Rejected washers, 16 mm across and 3 mm thick, fall down a tube into a drawer-like bin in the base of an inspection cabinet, among live electrics. With the bin pulled out, neither a hand nor a washer may get from its space to the wiring. The bin is 120 mm wide, 100 high and 380 long and slides on a steel floor, flush with the rear wall's outside face; the tube is 60 mm across, stands 318 mm in from that face on the bin's centre line, and ends 105 mm above the floor. The wall is 1.5 mm thick, the floor's frame may be 3 mm off, and 40 cabinets are built a year.

The bin's space must be closed on every side but the rear, and the floor already closes the bottom. So this is a hood of 1.5 mm DC01, laser-cut as one blank, with two sides and an end folded down from its top, and welded to the floor.

Inside it is 130 mm wide and 108 high. That gives the bin 5 mm on each side and 8 above, enough for a frame that is 3 mm off. It is 382.5 mm long and stops 4 mm short of the rear wall, a gap that stops fingers and any washer lying flat. A washer on edge could still slip through it to the wiring: it is 3 mm thick, and with the frame 3 mm off the gap grows to 7. Here the tunnel alone misses its need, and the wall as drawn has nothing that closes the gap. So the rear wall's designer is asked for a strip of soft self-adhesive foam, 15 mm wide and 6 thick, on the wall's inside face, along the sides and top of the bin's opening. The tunnel's edge presses into it, and at the widest gap only 1 mm stays open.

The top has a 68 mm hole for the tube, 4 mm clear all round. The tube ends 3 mm below the top's inner face, so a washer is released inside the tunnel, even with the bin away. At its bend the end flap is 3.5 mm narrower at each side, which frees the corners for bending. As narrow all the way down, it would leave a slot of 2.8 mm up each corner, only 0.2 less than a washer's thickness, and bending can be off by more than that. So below its bend the flap is as wide as the tunnel, which leaves 2 mm, and its foot is held to that gap while it is welded to the floor.

The model, in build123d:

```python
"""Bin tunnel. Its origin is on the floor, at the middle of the closed end's outside face, 388 mm in from the rear wall's outside face; y points to the rear."""

from functools import cache
from build123d import *

SHEET, BEND = 1.5, 2  # thickness, inside radius
CORNER = SHEET + BEND
WELD_GAP = 4
CHEEK_Y = -455
MIDDLE = 150  # the rear wall's outside face lies as far behind this y as CHEEK_Y lies before it
REAR = 2 * MIDDLE - CHEEK_Y
FRAME_REAR = REAR - SHEET - WELD_GAP
NESTS, PART_R = 25, 500
STEP = 360 / NESTS
REJECT_STATION = -3
STROKE = 100
CHUTE_D = 60
BIN_W, BIN_L, BIN_H = 120, 380, 100
TUNNEL_W, TUNNEL_H, TUNNEL_Y = BIN_W + 13, BIN_H + 9.5, REAR - BIN_L - 8  # the bin slides in a tunnel, which shuts its opening and the chute off from the electrics
Y = Vector(0, 1, 0)
HERE = Location()


def station(steps):
    """Points x outward from the cabinet's upright axis, so many steps of 14.4 degrees from the rear, clockwise from above."""
    return Rot(0, 0, 90 - steps * STEP)


CHUTE = station(REJECT_STATION) * Pos(PART_R + STROKE, 0, 0)
CUT = Mode.SUBTRACT
UP = (Align.CENTER, Align.CENTER, Align.MIN)


def outline(points, plane=Plane.XY):
    """A polygon; a third number rounds that corner."""
    with BuildSketch(plane) as sketch:
        Polygon(*[p[:2] for p in points], align=None)
        for x, y, r in (p for p in points if len(p) > 2):
            fillet(sketch.vertices().sort_by_distance((x, y, 0))[0], r)
    return sketch.sketch


def fold(line, plane, t=SHEET, r=BEND):
    """Section of folded sheet that lies to the left of a line; a third number is that bend's inside radius."""
    points = [Vector(*p[:2]) for p in line]
    ways = [(b - a).normalized() for a, b in zip(points, points[1:])]
    lefts = [Vector(-w.Y, w.X) for w in ways]
    near, far = [line[0]], [tuple(points[0] + lefts[0] * t)[:2]]
    for given, p, a, b in zip(line[1:], points[1:], lefts, lefts[1:]):
        inside, turns_left = (given[2] if len(given) > 2 else r), a.cross(b).Z > 0
        q = p + (a + b) * (t / (1 + a.dot(b)))
        near.append((p.X, p.Y, inside + t * turns_left))
        far.append((q.X, q.Y, inside + t * (not turns_left)))
    return outline([*near, line[-1], tuple(points[-1] + lefts[-1] * t)[:2], *reversed(far)], plane)


def rod(d, z0, z1, at=HERE, mode=Mode.ADD):
    with Locations(*[p * Pos(0, 0, min(z0, z1)) for p in (at if isinstance(at, list) else [at])]):
        Cylinder(d / 2, abs(z1 - z0), align=UP, mode=mode)


@cache
def make_bin_tunnel():
    half, length = TUNNEL_W / 2, FRAME_REAR - TUNNEL_Y
    with BuildPart() as part:
        extrude(fold([(half, 0), (half, TUNNEL_H), (-half, TUNNEL_H), (-half, 0)], Plane.XZ.offset(-length)), length - CORNER, dir=-Y)
        extrude(fold([(length, TUNNEL_H), (0, TUNNEL_H), (0, 0)], Plane.YZ), half - CORNER, both=True)
        extrude(fold([(0, TUNNEL_H - CORNER), (0, 0)], Plane.YZ), half, both=True)  # below its bend the end flap covers the sides' ends too, and keeps washers in
        rod(CHUTE_D + 2 * WELD_GAP, 0, TUNNEL_H, Pos(0, CHUTE.position.Y - TUNNEL_Y), CUT)
    return part.part


result = make_bin_tunnel()
```
